- Purpose: keep the live pins and circuit board at the rear of a motor's winding away from the earthed aluminium round them.
- Heights are from the core's rear face, on which the part stands.
- Inside it: an insulating ring 53.6 mm across, up to 6.4; a board 53.5 mm across, up to 9.2; 24 pin tips at 9.7.
- Outside it: a housing bore of 56 mm, and a casting's rim from 11.5 up.
- A 28 mm bearing, already on the shaft, passes through the middle during assembly.
- A socket, 5.1 mm radially by 13.3 mm across with 1.2 mm corners, rises from the board; its centre is at radius 21.4.
- 325 V, about 122 °C, no outside load.
- 30,000 yearly.

Only about 1.2 mm lies between the insulating ring and the housing, so the wall has to be thin and still insulate. I mould it in PBT-GF30 V0 at 0.85 mm, which stands 122 °C and doesn't feed a flame.

The cap is a ring-shaped cup, open toward the core. Its foot is 55.6 mm across, 0.2 mm a side inside the housing. The height of 10.7 mm puts the ceiling at 9.85, just over the pin tips, and keeps 0.8 mm to the casting's rim.

A 33 mm bore lets the bearing through with 2.5 mm a side. The window for the socket is 5.5 × 13.7 mm, a clearance of 0.2 mm all round, so little of the board is left open. The outer wall leans 0.6° to leave the mould.

The part in FreeCAD (millimetres):

```python
"""Winding cap. Stands on the core and covers terminals and board toward the housing and the rear spigot; the phase socket passes through it."""

import math
import FreeCAD as App
import Part
from FreeCAD import Vector

CORE_D = 56
CAP_D, CAP_BORE, CAP_H, CAP_WALL, CAP_DRAFT, CAP_WINDOW_PLAY = CORE_D - 0.4, 33, 10.7, 0.85, 0.6, 0.2
LEAD_ANGLE = 130
LEAD_R = 21.4
PHASE_PLUG_L = 11.6
PLUG_W = 3.4
PLUG_PLAY = 0.1
SOCKET_WALL = 0.8
SOCKET_R = 1.2


def tan(degrees):
    return math.tan(math.radians(degrees))


def half_section(*corners):
    """A face through (radius, z) corners, rounded where they have a radius, to be revolved about z."""
    points = [Vector(c[0], 0, c[1]) for c in corners]
    turns = []
    for i, corner in enumerate(corners):
        p = points[i]
        if len(corner) == 2:
            turns.append([p])
            continue
        radius = corner[2]
        a = (points[i - 1] - p).normalize()
        b = (points[(i + 1) % len(points)] - p).normalize()
        half = a.getAngle(b) / 2
        start, end = p + a * (radius / math.tan(half)), p + b * (radius / math.tan(half))
        middle = p + (a + b).normalize() * (radius / math.sin(half) - radius)
        turns.append([start, middle, end])
    edges = []
    for i, turn in enumerate(turns):
        edges.append(Part.LineSegment(turns[i - 1][-1], turn[0]).toShape())
        if len(turn) == 3:
            edges.append(Part.Arc(*turn).toShape())
    return Part.Face(Part.Wire(edges))


r, lean, grow = CAP_D / 2, CAP_H * tan(CAP_DRAFT), SOCKET_WALL + PLUG_PLAY / 2 + CAP_WINDOW_PLAY
cap = half_section((r - CAP_WALL, 0), (r, 0), (r - lean, CAP_H, CAP_WALL + 0.2), (CAP_BORE / 2, CAP_H), (CAP_BORE / 2, CAP_H - CAP_WALL),
                   (r - lean - CAP_WALL, CAP_H - CAP_WALL, 0.3)).revolve(Vector(0, 0, 0), Vector(0, 0, 1), 360)

window_w, window_l = PLUG_W + 2 * grow, PHASE_PLUG_L + 2 * grow
window = Part.makeBox(window_w, window_l, 3 * CAP_WALL, Vector(LEAD_R - window_w / 2, -window_l / 2, CAP_H - 2 * CAP_WALL))
window = window.makeFillet(SOCKET_R + CAP_WINDOW_PLAY, [e for e in window.Edges if e.BoundBox.ZLength > CAP_WALL])
window.rotate(Vector(0, 0, 0), Vector(0, 0, 1), LEAD_ANGLE)

result = cap.cut(window)
Part.show(result)
```
